We need the piece that joins a ball valve to a gas pipe and lets a sensor probe slide through both.

Heights are from the pipe's axis; the base stands square to it.
- **Pipe:** stainless, 170 mm outside, with a 22 mm hole through its crown. The base closes gas-tight round the hole, for good.
- **Valve:** its lower port is Rp3/4 to ISO 7-1, 14.5 mm deep, with its face at 109 mm. It is tightened with 70 N·m and then reaches 12.5 mm over its stud. Its bore is 20.5 mm.
- **Probe:** an 18 mm stem with a 19.6 mm snap ring. When the probe is raised, the ring comes up out of the pipe and must enter without catching.

The gas is air, nitrogen or natural gas at 25 bar, proof-tested at 37.5 bar, -40 to 200 °C. The meter stands outdoors. Quantity: 3,000 a year.

The base is a short tube with a taper thread at the top and a saddle at the bottom. It is turned from 304, which welds to the stainless pipe, and the saddle is then milled to the pipe's 85 mm radius.

The R3/4 thread wedges into the valve's port, so there is no shoulder. With 12.5 mm made up in a port 14.5 mm deep, the taper tightens before the stud can touch bottom. The top therefore stands 109 + 12.5 = 121.5 mm above the pipe's axis.

The bore matches the valve's 20.5 mm and clears the snap ring by 0.45 mm a side. Its lower mouth flares to between 21.3 and 21.6 mm, which leads the ring in from the 22 mm hole.

Below the thread the wall is 3.2 mm. The thread leaves about 1.5 mm at the tip, where proof pressure gives 3.75 x 20.5 / (2 x 1.5) = 26 MPa.

The part in OpenSCAD (millimetres):

```openscad
// Weld base, thread up. z = 0 is its top, 121.5 mm above the pipe's axis.
// PIPE_Z, BALL_Z and BASE_Z are heights above the underside of a 3 mm foot
// below the pipe; VALVE_BOTTOM counts from the centre of the valve's ball.

$fn = 96;

// ISO 7-1: taper R3/4 studs, wedged into Rp3/4 ports at 70 N m with PTFE thread sealant
R34_D = 26.44;
R34_PITCH = 1.814;
TAPER = 1 / 16;
GAUGE_L = 9.5;      // a stud goes in this far by hand,
MADE_UP = 12.5;     // by spanner,
PORT_DEPTH = 14.5;  // and at most
FOOT_T = 3;
PIPE_D = 170;  // butt-welds into a DN150 line; the nearest tube to 168.3 in stock
PIPE_L = 240;
PIPE_Z = FOOT_T + PIPE_D / 2;
BORE = 20.5;  // the probe's way through base, valve and seal body,
PIPE_HOLE = 22;  // and into the pipe
BALL_Z = 229;
VALVE_BOTTOM = -32;

// Outline of an R3/4 thread from its chamfered tip at z = 0, as [diameter, z].
function taper_stud(length) =
    let (tip_d = R34_D - GAUGE_L * TAPER, lead = 1.2)
    [
        [tip_d - 2 * lead, 0],
        [tip_d + lead * TAPER, sign(length) * lead],
        [tip_d + abs(length) * TAPER, length]
    ];

// Half section through a closed outline of [diameter, z] points.
module section(points) {
    polygon([for (p = points) [p[0] / 2, p[1]]]);
}

BASE_Z = BALL_Z + VALVE_BOTTOM + MADE_UP;
BASE_L = 40;
BASE_THREAD = taper_stud(-PORT_DEPTH - R34_PITCH);
SADDLE_Z = PIPE_Z - BASE_Z;
BASE_OUT = concat(BASE_THREAD, [[BASE_THREAD[2][0], -BASE_L]]);
BASE_MOUTH = [[PIPE_HOLE + 1, -BASE_L], [BORE, 5 - BASE_L]];  // leads the stop ring in

module base() {
    difference() {
        rotate_extrude()
            section(concat(BASE_OUT, BASE_MOUTH, [[BORE, 0]]));
        translate([0, 0, SADDLE_Z])
            rotate([0, 90, 0])
                cylinder(d = PIPE_D, h = PIPE_L, center = true, $fn = 360);
    }
}

base();
```
